At the end of a robot's inner arm two horizontal fork plates, 120 mm apart, hold the elbow joint. They need a wall between them from the end of the arm's tube towards the elbow. Measure from the elbow's axis along the arm's centreline.

The tube is 200 mm wide and ends at 312 mm. Cables pass through slots in the plates, up to 44 mm wide, from 218 to 302 mm, and must stay inside the wall. A stop sleeve of 70 mm diameter stands at 144 mm. The forearm is 140 mm wide; in a crash it swings to within 40° of the centreline on either side and must not touch the wall.

Hard lifting puts 3.3 kN and 3.2 kN·m on the elbow. 150 a year.

The wall has to go round the cables but keep out of the forearm's way. A square end, 200 mm wide with its front at 210 mm, just past the slots, would have its corners struck in a crash: at 40° they lie only 58 mm from the forearm's centreline, and its side is at 70 mm.

A V solves both. It starts at the tube's full width and closes at 70° to a rounded nose 194 mm from the elbow. That clears the stop sleeve by 15 mm and the forearm by about 40 mm, and leaves more than 10 mm round the slots.

It is one strip of 6 mm S235, 120 mm high, laser-cut and bent once with a 32 mm inside radius, so there is no seam at the nose. Its long edges are welded to both plates and tie them into a box. The 3.3 kN of shear gives about 2 MPa in its two walls.

CAD program (FreeCAD, mm):

```python
"""Fork web. The outer corners of its open end lie on y = 0, 308.6 mm from the elbow's axis; the nose points along -Y to the elbow, and z = 0 is the lower plate's top."""

import math
import FreeCAD as App
import Part
from FreeCAD import Vector

ARM_W = 200
ARM_H = 120
WEB_T, WEB_R, WEB_ANGLE = 6, 32, 35
WEB_PATH = [Vector(-ARM_W / 2, 0, 0), Vector(0, -ARM_W / 2 / math.tan(math.radians(WEB_ANGLE)), 0), Vector(ARM_W / 2, 0, 0)]


def bent(path, t, r):
    """The section of a bent sheet, whose outside follows path and turns left."""
    start, corner, end = path
    d1 = (corner - start).normalize()
    d2 = (end - corner).normalize()
    # Normals to the left of each leg, towards the inside of the bend
    n1 = Vector(-d1.y, d1.x, 0)
    n2 = Vector(-d2.y, d2.x, 0)
    middle = (n1 + n2).normalize()
    centre = corner - d1 * ((r + t) * math.tan(d1.getAngle(d2) / 2)) + n1 * (r + t)

    outer = [centre - n * (r + t) for n in (n1, middle, n2)]
    inner = [centre - n * r for n in (n2, middle, n1)]
    start_in = start + n1 * t
    end_in = end + n2 * t

    edges = [
        Part.LineSegment(start, outer[0]).toShape(),
        Part.Arc(*outer).toShape(),
        Part.LineSegment(outer[2], end).toShape(),
        Part.LineSegment(end, end_in).toShape(),
        Part.LineSegment(end_in, inner[0]).toShape(),
        Part.Arc(*inner).toShape(),
        Part.LineSegment(inner[2], start_in).toShape(),
        Part.LineSegment(start_in, start).toShape(),
    ]
    return Part.Face(Part.Wire(edges))


web = bent(WEB_PATH, WEB_T, WEB_R).extrude(Vector(0, 0, ARM_H))

result = web
Part.show(result)
```
